Two of these side members, 3,000 a year, belong to the base of a vacuum pump of at most 70 kg: each carries one edge of a 3 mm steel deck that runs from 6 to 449 mm behind the case's front, with its underside 24 mm above the floor. Measured from that front and from the floor, it takes M5 cover screws at 73.5, 260.5, 321 and 381 mm, 32 mm up, M6 screws of stub axles at 37.5 and 417 mm, 24 mm up, and an M6 blind rivet nut (9 mm hexagon, grip 3 to 5.5 mm) at 170.5 mm, 32 mm up. Slings or forks lift the pump by both members, whose covers end 8 mm above the floor, and from the side a spanner must reach levelling feet with 32 mm bases at 92 and 362 mm.

Cover screws, axles and lifting forces all act along the deck's edge, so the rail is a flat strip on edge, 438 × 35 × 5 mm. S235 welds readily to the deck. Laser cutting needs no tool for 3,000 a year, and the flat shape serves either side.

5 mm gives the M5 screws six turns of thread and suits the rivet nut's grip. Behind the rail, though, the nut's axis lies only 5 mm above the deck's top, and its bulge, about 12 mm across once set, would run 1 mm into the deck. The nut's place is given, so the deck's designer is asked for a recess in the deck's edge at each nut, 16 mm long and 16 mm deep, cut before the rails are welded on and kept free of weld. The lower edge lies 7 mm above the floor, 1 mm below the covers, so forks bear on the rail and not on thin sheet. The covers lie outside the rail, so a sling also presses on their lower edge where it turns up the side, and needs corner protectors there. The model still lacks both the deck's recesses and these protectors.

Two notches, 55 mm wide and open up to the deck's underside, let the spanner in. They leave 18 mm of height. With half the pump, 343 N, at mid-length and slings at the ends, the moment at a notch's inner end is 172 × 122 = 21,000 N mm. Divided by 5 × 18² / 6 = 270 mm³, that is 78 N/mm², a third of the yield stress.

CAD program (OpenSCAD, mm):

```openscad
// Rail.

$fn = 96;

SKIRT_Z = 8;
SKIRT_SCREW_Y = [73.5, 260.5, 321, 381];
SKIRT_SCREW_Z = 32;
ANCHOR_Y = 170.5;
ANCHOR_FLATS = 9;  // rivet nut M6 for an earthquake bracket
NOTCH_Y = [103, 352.5];
NOTCH_W = 55;
NOTCH_Z = 24;
RAIL_T = 5;
RAIL_Y = [8, 446];
RAIL_Z = [SKIRT_Z - 1, 42];  // slings and forks bear on the rails, which reach below the skirts
WHEEL_Y = [37.5, 417];
WHEEL_Z = 24;
CLEAR_M6 = 6.6;
eps = 0.01;

module rect(u0, u1, v0, v1, r) {
    translate([u0 + r, v0 + r])
        offset(r = r)
            square([u1 - u0 - 2 * r, v1 - v0 - 2 * r]);
}

module discs(d, us, v) {
    for (u = us)
        translate([u, v])
            circle(d = d);
}

module hexagon(flats, u, v) {
    translate([u, v])
        circle(d = flats / cos(30), $fn = 6);
}

// Notch with rounded top corners and a chamfered mouth, open below low.
module foot_notch(y, low = SKIRT_Z, edge = 2, r = 2.5) {
    a = y - NOTCH_W / 2;
    b = y + NOTCH_W / 2;
    rect(a, b, low - 2 * r, NOTCH_Z, r);
    polygon([
        [a - edge, low - eps], [a - edge, low], [a, low + edge],
        [b, low + edge], [b + edge, low], [b + edge, low - eps]
    ]);
}

// Drawn in y, z and extruded along x.
rotate([90, 0, 90])
    linear_extrude(height = RAIL_T)
        difference() {
            rect(RAIL_Y[0], RAIL_Y[1], RAIL_Z[0], RAIL_Z[1], 3);
            for (y = NOTCH_Y)
                foot_notch(y, RAIL_Z[0]);
            discs(5, SKIRT_SCREW_Y, SKIRT_SCREW_Z);
            hexagon(ANCHOR_FLATS, ANCHOR_Y, SKIRT_SCREW_Z);
            discs(CLEAR_M6, WHEEL_Y, WHEEL_Z);
        }
```
